A plate on a wearable arm frame turns on a fixed hollow nose, and something has to keep it there. That retainer is your part; ten are needed a year, two to a frame.

Measure from the pivot axis and the nose's end face, a ring from 8.2 to 11.35 mm diameter. An M8 fastener clamps the part on it with 10 N m. Its head is 13 mm across with a small fillet beneath, and is 5 mm high at one joint and 4 mm at the other, where it should finish flush. The full thread starts 3.75 mm under the head; the nose's thread starts 1 mm below its end.

A stop pin, 5 mm in diameter, stands 12 mm from the axis and reaches 1.8 mm past the nose's end. It pushes sideways with up to 333 N. A slide washer, 32 mm across, lies underneath and passes on the plate's tilting load. Patients' sleeves and hands brush over it.

The thread sets the thickness under the head: 3.75 - 1 = 2.75 mm at least, so I take 3 mm. A clamp force of 10 / (0.2 x 0.008) = 6250 N on the nose's 48 mm² ring is about 130 MPa, well inside 6061-T6.

The part is turned from bar, 32 mm across to back the whole washer. Its rim is 3 mm thick. A 22 mm boss rises to 7 mm, with a 13.5 mm recess 4 mm deep, so the lower head lies flush and the other stands 1 mm proud. The 8.1 mm hole is chamfered to 9.3 mm for the head's fillet.

The pin's seat is milled in the underside, 5.05 mm wide and 2.2 deep. That leaves 0.4 mm over the pin, which therefore can't hold the disc off the nose. The outer edges are chamfered for hands and sleeves.

The part in CadQuery (millimetres):

```python
"""Disc."""

import cadquery as cq

EDGE = 0.5
DISC_D, DISC_T, BOSS_D, BOSS_H = 32, 3, 22, 4
BOLT_HEAD_D = 13
PIVOT_HOLE = 8.1
FILLET_CHAMFER = 0.6  # of the disc's hole, for the fillet under the bolt's head
BOLT_SEAT = 3  # the head's bearing face above the disc's underside
STOP_AT = 12
STOP_SEAT = 2.2
STOP_HOLE = 5.05

top = DISC_T + BOSS_H
disc = (
    cq.Workplane("XZ")
    .polyline([(0, 0), (DISC_D / 2, 0), (DISC_D / 2, DISC_T - EDGE), (DISC_D / 2 - EDGE, DISC_T),
               (BOSS_D / 2, DISC_T), (BOSS_D / 2, top - 2 * EDGE), (BOSS_D / 2 - 2 * EDGE, top), (0, top)])
    .close()
    .revolve(360, (0, 0, 0), (0, 1, 0))
    .faces(">Z").workplane()
    .cboreHole(PIVOT_HOLE, BOLT_HEAD_D + EDGE, top - BOLT_SEAT)
)
disc = disc.edges("%CIRCLE").edges(cq.selectors.RadiusNthSelector(0)).edges(">Z").chamfer(FILLET_CHAMFER)
disc = disc.cut(cq.Workplane("XY").moveTo(STOP_AT, 0).circle(STOP_HOLE / 2).extrude(STOP_SEAT))

result = disc
```
